Each foot of a buoy's aluminium mast is bolted down on two posts that stand on a stainless 316 frame, 90 mm apart. The post takes an M12 bolt from above, which reaches 19 mm into it; an insulating bush with a collar 28 mm across and 2 mm thick lies between post and foot. An antenna coupler, 15 mm across, hangs 16 mm below the foot midway between the posts, and its cable turns away underneath, so foot and frame must be at least 40 mm apart. A hand must get between the posts to unscrew the coupler, which takes 50 mm. The frame's edge is 25 mm from the post's axis. A pair holds 500 N of pull, in rain and spray. We need 180 a year.

A plain length of 316 bar does this job: sawn, welded upright to the frame, and tapped afterwards so that welding heat cannot distort the thread.

The height is 43 mm, which with the bush's 2 mm puts the foot 45 mm above the frame. The coupler and the cable's bend fit below it.

The diameter is 31.75 mm. That supports the whole 28 mm collar, leaves 58 mm between two posts for the hand, and leaves 9 mm to the frame's edge for the weld.

The M12 thread is 24 mm deep in a 31 mm hole, so the bolt's 19 mm never bottoms. Below the hole 12 mm stays solid, and no water gets through to the weld. The pull is only 250 N per post; the interfaces set the size, not strength.

CAD program (build123d, mm):

```python
"""Mast post."""

from build123d import *

UP = (Align.CENTER, Align.CENTER, Align.MIN)
POST_D = 31.75
POST_H = 43
POST_THREAD = 24
POST_HOLE = 31


def spun(*points):
    """A round body: its outline as (radius, height), closed along the axis."""
    with BuildPart() as part:
        with BuildSketch(Plane.XZ):
            Polygon((0, points[0][1]), *points, (0, points[-1][1]), align=None)
        revolve(axis=Axis.Z)
    return part.part


with BuildPart() as part:
    Cylinder(POST_D / 2, POST_H, align=UP)
    add(spun((5.1, POST_H - POST_HOLE), (5.1, POST_H - POST_THREAD), (6, POST_H - POST_THREAD), (6, POST_H)), mode=Mode.SUBTRACT)

result = part.part
```
